- Clamps a thin signal lead beside a moving joint of a robot hand, so that the bending stays out of the plug.
- The lead is 1.2 mm across and lies on the floor of a groove 1.7 mm wide.
- A round pocket, 3.5 mm across, crosses the groove on the same floor. It is 2 mm deep or more in all places but one, where it is 1.5 mm. The grip goes in from above, over the lead, and may stand out by 0.5 mm at most.
- The lead already has its plugs on.
- Fitted by hand; a drop of silicone sealant is allowed.
- Each hand has 15, so 4,500 a year are needed, all alike.

Since the lead is already in its groove, the grip has to straddle it. It is a small silicone plug with an arched slot 1.2 mm wide and 1.2 mm high, open at the bottom. That leaves 0.8 mm of rubber over the lead and makes the plug 2 mm high, which stands 0.5 mm out of the shallowest pocket.

The plug is 3.8 mm across for a 3.5 mm pocket. The squeeze pushes both legs in against the lead, with no screw or clamp. A 0.3 mm chamfer round the lower edge starts it into the pocket. Silicone sealant bonds to the same material, so a drop of it keeps the plug from working out.

At 4,500 a year a rubber mould with many cavities suits it. The parting lies on the flat top, and one half forms everything else.

The model, in build123d:

```python
"""Lead grip. Straddles a lead. Its pocket squeezes it shut, and a drop of neutral-curing (alkoxy) RTV silicone keeps it in"""

from build123d import *

LEAD_IN = 0.3
LEAD = 1.2
GRIP_POCKET = 3.5
GRIP_H = 2
GRIP_SQUEEZE = 0.3

with BuildPart() as grip:
    Cylinder((GRIP_POCKET + GRIP_SQUEEZE) / 2, GRIP_H, align=(Align.CENTER, Align.CENTER, Align.MIN))
    chamfer(grip.edges().sort_by(Axis.Z)[0], LEAD_IN)
    with BuildSketch(Plane.YZ):
        SlotOverall(2 * LEAD, LEAD, rotation=90)
    extrude(amount=GRIP_POCKET, both=True, mode=Mode.SUBTRACT)

result = grip.part
```
